At the bottom of a drone's 10 litre pesticide tank a threaded neck points down, and this part closes it and feeds two pumps. Measured from the neck's end face, the thread has a 40 mm root, 3 mm pitch and 0.75 mm depth, with two turns that start 7.5 mm back; the tank's floor lies 15 mm back. A flat gasket, 41.5 mm outside, 28 mm inside and 2 mm thick, seals on that face and should be squeezed to 1.6 mm; a strainer's rim, 28 mm outside and 24 mm inside, stands inside it. Each pump draws up to 1.8 l/min through a bought elbow with an 8 mm stem, 7 mm long to a barb 8.7 mm across, sealed by its own O-ring. The elbows need 13 mm width each. A hose runs from each to a push-in port on its pump. The cap comes off by hand for cleaning the strainer. Make 5,000 a year.

Polypropylene stands the chemicals and is springy enough for a barb to snap through, so the cap is one PP moulding, made on a threaded core.

Two round ports stand side by side, 15 mm apart. Each is 12.6 mm across, which leaves 2.4 mm between them and room for both elbows. Inside, the two barbs reach 23.7 mm across and just clear the strainer's 24 mm rim. The bores are 8 mm wide and 6.7 mm long, 0.3 mm shorter than the elbow's stem. Bores of the stem's own 7 mm would leave the barb no play: where one came out 0.1 mm too long, the barb would stay inside it and not catch. The bores widen slightly outward for the core pins.

The lid is 2.5 mm thick. A low bead, 0.15 mm high, runs round the gasket's seat and bites into the rubber, so hand torque is enough to seal. The load is small: some 0.2 m of liquid presses with only 2 kPa.

The skirt reaches 11 mm up the neck and covers both turns of thread. Twelve round ribs give wet gloves a hold. The cap needs more than two turns to come off, which would wind the hoses round each other, so with the tank empty they are first released from the pumps' push-in ports.

The part in CadQuery (millimetres):

```python
"""Outlet cap. z points down. An elbow for each pump snaps into it."""

import math
import cadquery as cq

FIT = 0.1
THREAD_PLAY = 0.15
OUTLET_D = 40
OUTLET_H = 11
OUTLET_PITCH = 3
OUTLET_THREAD = (OUTLET_D, OUTLET_PITCH, 0.75, -7.5, 2)
GASKET_T = 1.6
CAP_WALL = 2.5
OUTLET_PORT_X = 7.5
OUTLET_PORT_Z = 8.3  # leaves the elbow's barb 0.3 of play behind the lid
ELBOW_STEM_D = 8


def slope(degrees):
    return math.tan(math.radians(degrees))


def peg(d, z0, z1, draft, x):
    """A round boss or hole of diameter d at z0, narrowing by the draft toward z1."""
    height = z1 - z0
    return cq.Solid.makeCone(d / 2, d / 2 - height * slope(draft), height, cq.Vector(x, 0, z0))


def ridge(thread):
    """A moulded right-hand female thread about z, with flanks of 45 degrees. It bears on the male one's side away from the neck's end."""
    root, pitch, depth, z, turns = thread
    half = 0.11 * pitch
    crest = root / 2 + THREAD_PLAY
    z -= 2 * half + depth - THREAD_PLAY + 0.03
    flank = [(crest, half), (crest + depth + 0.2, half + depth + 0.2), (crest + depth + 0.5, half + depth + 0.2)]
    section = [(r, z + dz) for r, dz in flank] + [(r, z - dz) for r, dz in reversed(flank)] + [(crest - 0.08, z)]
    helix = cq.Wire.makeHelix(pitch, pitch / 2, crest, center=cq.Vector(0, 0, z))
    half_turn = cq.Workplane("XZ").polyline(section).close().sweep(helix, isFrenet=True).val()
    return cq.Workplane().newObject(
        [half_turn.moved(cq.Location((0, 0, k * pitch / 2), (0, 0, 1), 70 + 180 * k)) for k in range(2 * turns)]
    )


def nut_radius(thread, z=0):
    """The bore of a thread's cap or sleeve, which widens toward its mouth."""
    root, pitch, depth, start, turns = thread
    return root / 2 + depth + FIT + (start + turns * pitch - z) * slope(1.1)


def cap_bore(thread, height):
    """From the gasket's seat to the mouth."""
    lead_in = thread[3] - 0.9 * thread[1]
    return [
        (nut_radius(thread), GASKET_T),
        (nut_radius(thread), 0),
        (nut_radius(thread, -1.3), -1.2),
        (nut_radius(thread, lead_in), lead_in),
        (nut_radius(thread, -height) + FIT, -height),
    ]


def cap_skirt(thread, height, ribs):
    """A ribbed screw cap for a neck that ends at z = 0."""
    r, top = nut_radius(thread), GASKET_T + CAP_WALL
    profile = [
        (0, GASKET_T),
        (r - 2.9, GASKET_T),
        (r - 2.4, GASKET_T - 0.15),
        (r - 1.9, GASKET_T),
        *cap_bore(thread, height),
        (r + CAP_WALL + 0.4, -height),
        (r + CAP_WALL - 0.2, top),
        (0, top),
    ]
    skirt = (
        cq.Workplane("XZ")
        .polyline(profile)
        .close()
        .revolve(360, (0, 0, 0), (0, 1, 0))
        .faces(">Z")
        .edges()
        .fillet(1.5)
    )
    rib = peg(3.2, -height, GASKET_T, 1, r + CAP_WALL)
    all_ribs = cq.Workplane().newObject(
        [rib.moved(cq.Location((0, 0, 0), (0, 0, 1), 360 * k / ribs)) for k in range(ribs)]
    )
    return skirt.union(ridge(thread)).union(all_ribs)


cap = cap_skirt(OUTLET_THREAD, OUTLET_H, 12)
for side in (1, -1):
    cap = cap.union(cq.Workplane(obj=peg(12.6, GASKET_T, OUTLET_PORT_Z, 1, side * OUTLET_PORT_X)))
    cap = cap.cut(cq.Workplane(obj=peg(ELBOW_STEM_D, GASKET_T, OUTLET_PORT_Z, -0.7, side * OUTLET_PORT_X)))

result = cap
```
